A charger shows its state by five lit segments on its front. The LEDs sit on a board inside the sealed case, so their light has to cross the lid and an air space. Heights count from the floor of a recess in the lid's front.

- Recess: 62.2 × 16.2 mm, 0.6 mm deep, round a 52 × 6 mm window.
- LEDs: five in a row, 10.4 mm apart, centred on the window. Their board's face is 10.4 mm behind the datum; keep 2.5 mm above it free.
- Light bar: its back is 21.1 mm ahead, with a pocket of 7.4 × 3.6 mm facing each LED. It is fitted later, with its own cover, which goes on 4 mm too high and then slides down onto its hooks. The bar may be pushed in by a 5 J blow.
- Each segment should be lit by its own LED and be readable from a driver's seat.
- The window must stay closed to IP55.
- About 60 °C inside; 20,000 a year.

Five separate light paths and one watertight window ask for a single piece: five fingers on a common flange. It is injection moulded in clear polycarbonate, which is tough, should the light bar pass on a knock.

The flange is 62 × 16 mm and 2.5 mm thick. It overlaps the window by 5 mm all round, which gives the glue a wide seat to seal on.

Behind it, fingers of 5 × 3.2 mm end 7.9 mm back, just outside the 2.5 mm kept for the LEDs. In front, fingers of 6.5 × 3 mm reach 20.6 mm. They stop 0.5 mm short of the bar, so the cover that carries it can slide down the last 4 mm without catching on them. Fingers that reached into the pockets would block it.

At 10.4 mm pitch the front fingers have more than 3 mm of air between them. They join only at the thin flange.

All fingers taper by 1° a side toward their tips, so the mould parts at the flange and needs no slides.

CAD program (FreeCAD, mm):

```python
"""Light pipe."""

from math import radians, tan

import FreeCAD as App
import Part
from FreeCAD import Vector

WALL = 3
LID_TOP = 85
FRONT = 110
BAR_Y = 188
BAR_L = 52
SEGMENTS = 5
LEDS = [((k - (SEGMENTS - 1) / 2) * BAR_L / SEGMENTS, 0) for k in range(SEGMENTS)]
PIPE_Z, PIPE_FLANGE = LID_TOP - 0.6, (BAR_L + 10, 16)
PCB = 1.6
CONTROL_AT = (0, BAR_Y, 72.4)


def rectangle(length, width, z):
    x, y = length / 2, width / 2
    return Part.makePolygon([Vector(-x, -y, z), Vector(x, -y, z), Vector(x, y, z), Vector(-x, y, z), Vector(-x, -y, z)])


def rounded_rectangle(length, width, corner, z):
    x, y = length / 2 - corner, width / 2 - corner
    arcs = [
        Part.makeCircle(corner, Vector(cx, cy, z), Vector(0, 0, 1), angle, angle + 90)
        for cx, cy, angle in ((x, y, 0), (-x, y, 90), (-x, -y, 180), (x, -y, 270))
    ]
    edges = []
    for arc, following in zip(arcs, arcs[1:] + arcs[:1]):
        edges.append(arc)
        edges.append(Part.makeLine(arc.valueAt(arc.LastParameter), following.valueAt(following.FirstParameter)))
    return Part.Wire(edges)


def pads(spots, length, width, tip, root, draft=0.7):
    """Drafted ribs, lugs or pockets: length by width at the tip, wider toward the root."""
    more = 2 * abs(tip - root) * tan(radians(draft))
    pad = Part.makeLoft([rectangle(length + m, width + m, z) for m, z in ((more, root), (0, tip))], True, True)
    return [pad.translated(Vector(x, y, 0)) for x, y in spots]


def plaque(size, corner, start, end, draft=1):
    """A rounded rectangle that narrows from start to end."""
    inset = abs(end - start) * tan(radians(draft))
    return Part.makeLoft(
        [rounded_rectangle(size[0] - 2 * i, size[1] - 2 * i, corner - i, z) for i, z in ((0, start), (inset, end))],
        True,
        True,
    )


pipe = plaque(PIPE_FLANGE, 3, 0, 2.5)
pipe = pipe.multiFuse(pads(LEDS, 6.5, 3, FRONT - PIPE_Z - WALL - 2, 1, draft=1)).removeSplitter()
pipe = pipe.multiFuse(pads(LEDS, 5, 3.2, CONTROL_AT[2] + PCB + 2.5 - PIPE_Z, 1, draft=1)).removeSplitter()

result = pipe
Part.show(result)
```
